Six cables cross our robot's digging ladder inside a tube. At each end they pass a round-ended window, 44 x 18 mm, in a flat aluminium wall. The windows need closing against fine dust, and the cables mustn't rub on the cut metal edge.

The cables lie in one row along the window's middle, 7 mm apart. Three are 4.5 mm in diameter and three are 5 mm, mixed. They arrive with their plugs already on, and the plugs need the whole window to get through, so the closure has to go on afterwards without cutting a cable. There is at least 5 mm of flat wall round each window. The cables hardly move once laid. We build one robot a year, with two such windows.

A closed ring can't go over the plugs, so I split the closure along the row of cables. Two like halves meet on that line, and each has six half-round notches. One shape serves both sides of both windows.

It is laser cut from 3 mm EPDM sheet, which needs no mould for four pieces. The rubber is soft enough for one notch size to fit both cables: 4.5 mm bores at 7 mm pitch touch the thin ones and squeeze the 5 mm ones by half a millimetre. The cables may therefore lie in any order.

The halves alone don't keep fine dust out. The thin cables are touched with no squeeze at all, so a cable or a cut that is 0.1 mm off leaves a slit, and nothing presses the halves together between the cables. Once both halves are glued on, I therefore close each window with a bead of flexible sealant that sticks to EPDM and to the cables' sheaths, about 3 mm wide, along the whole split and round every cable. It goes on from outside, after the last cable is laid. Whoever changes a cable later has to cut the bead and peel off both halves, since the plug needs the whole window, and then glue halves on and seal them again.

Together the halves measure 54 x 28 mm, which laps the wall by 5 mm all round the window and leaves a face for glue. Between two bores 2.5 mm of rubber remains. The outer corners are rounded to 3 mm so that they don't lift.

The part in FreeCAD (millimetres):

```python
"""Conduit grommet."""

import FreeCAD as App
import Part
from FreeCAD import Vector

CONDUIT = (44, 18)
CONDUIT_PITCH = 7
CONDUIT_LEAD = 4.5
RUBBER_T = 3


def row(count, pitch):
    return [((count - 1) / 2 - k) * pitch for k in range(count)]


length = CONDUIT[0] + 10
width = CONDUIT[1] + 10
thickness = RUBBER_T
bores = [CONDUIT_LEAD] * 6
pitch = CONDUIT_PITCH
gap = 0  # the halves only touch: once they are on, a bead of sealant closes the split and the cables' edges

half = Part.makeBox((width - gap) / 2, length, thickness, Vector(gap / 2, -length / 2, -thickness / 2))
corners = [
    e for e in half.Edges
    if e.CenterOfMass.x > width / 2 - 0.01 and abs(e.CenterOfMass.y) > length / 2 - 0.01
]
half = half.makeFillet(3, corners)

holes = [
    Part.makeCylinder(bore / 2, thickness + 2, Vector(0, y, -thickness / 2 - 1))
    for y, bore in zip(row(len(bores), pitch), bores)
]
half = half.cut(holes).removeSplitter()

result = half
Part.show(result)
```
